Background: a cart slides press dies of up to 12 t along two tracks on its flat deck. This is the base of one track; a replaceable running strip goes on top.

Requirements, measured along the track from the deck's middle:
- Run to the deck's front edge at +1,190 mm. A drive housing blocks the way from −1,091 mm back.
- A pusher parked at −899 mm already stands on the track with an 80 mm round foot.
- Strip: 101.6 mm wide and 9.5 mm thick; its top must lie 60 mm above the deck.
- The strip is held by M6 countersunk screws, which can't be reached from below.
- Load: up to 59 kN, concentrated over about 100 mm at the front as a die leaves.
- From −830 to +830 mm two deck plates butt right under the track's centreline, with no weld between them; only a joist below, a cross bar under each end and the track's base tie them. Welded seams cross under the track at both ends of that joint.
- Greasy, indoors; 10 a year.

A strip top at 60 mm less 9.5 mm of strip leaves about 50 mm to fill. Rectangular tube of 101.6 × 50.8 × 6.35 mm does that in one stock section, as wide as the strip, and bridges the joint between the two plates.

With 59 kN over 100 mm of length, the two side walls see 59,000 / (2 × 6.35 × 100) = 46 MPa. S355 tube carries that easily and welds to the deck along both edges, one on each plate, which ties the plates together. The two cross seams are ground flush first, so that the tube lies flat.

The tube is sawn to 2,275 mm. It runs from the front edge back to −1,085 mm, 6 mm short of the housing, so the parked pusher is fully on it.

Four M6 threads go through the top wall only, 55 mm from each end and evenly between. The 6.35 mm wall gives six turns of thread, about one screw diameter.

The model, in build123d:

```python
"""Inner rail. Z runs forward along the track from the tube's rear end, 1085 behind the deck's middle; Y is up, from the tube's mid-height."""

from build123d import *

NOSE_X = 1190
RAIL_W, RAIL_H, RAIL_WALL = 101.6, 50.8, 6.35
INNER_RAIL_X = -1085
INNER_RAIL_L = NOSE_X - INNER_RAIL_X
STRIP_END = 55
STRIP_SCREWS = 4
X = Vector(1, 0, 0)
Y = Vector(0, 1, 0)


def on(point, z_dir, x_dir=None):
    """The place at point whose own z and x axes lie along z_dir and x_dir."""
    return Plane(point, x_dir or (Y if abs(z_dir.X) > 0.9 else X), z_dir).location


def box_section(width, height, wall):
    with BuildSketch() as sketch:
        RectangleRounded(width, height, 2 * wall)
        RectangleRounded(width - 2 * wall, height - 2 * wall, wall, mode=Mode.SUBTRACT)
    return sketch.sketch


def sunk(diameter, depth, places):
    """Flat-bottomed holes, or holes through one wall, down from each place."""
    with Locations(*places):
        Cylinder(diameter / 2, depth, align=(Align.CENTER, Align.CENTER, Align.MAX), mode=Mode.SUBTRACT)


def strip_screws(length):
    return [STRIP_END + k * (length - 2 * STRIP_END) / (STRIP_SCREWS - 1) for k in range(STRIP_SCREWS)]


length = INNER_RAIL_L

with BuildPart() as p:
    extrude(box_section(RAIL_W, RAIL_H, RAIL_WALL), length)
    sunk(6, RAIL_WALL, [on((0, RAIL_H / 2, z), Y) for z in strip_screws(length)])

result = p.part
```
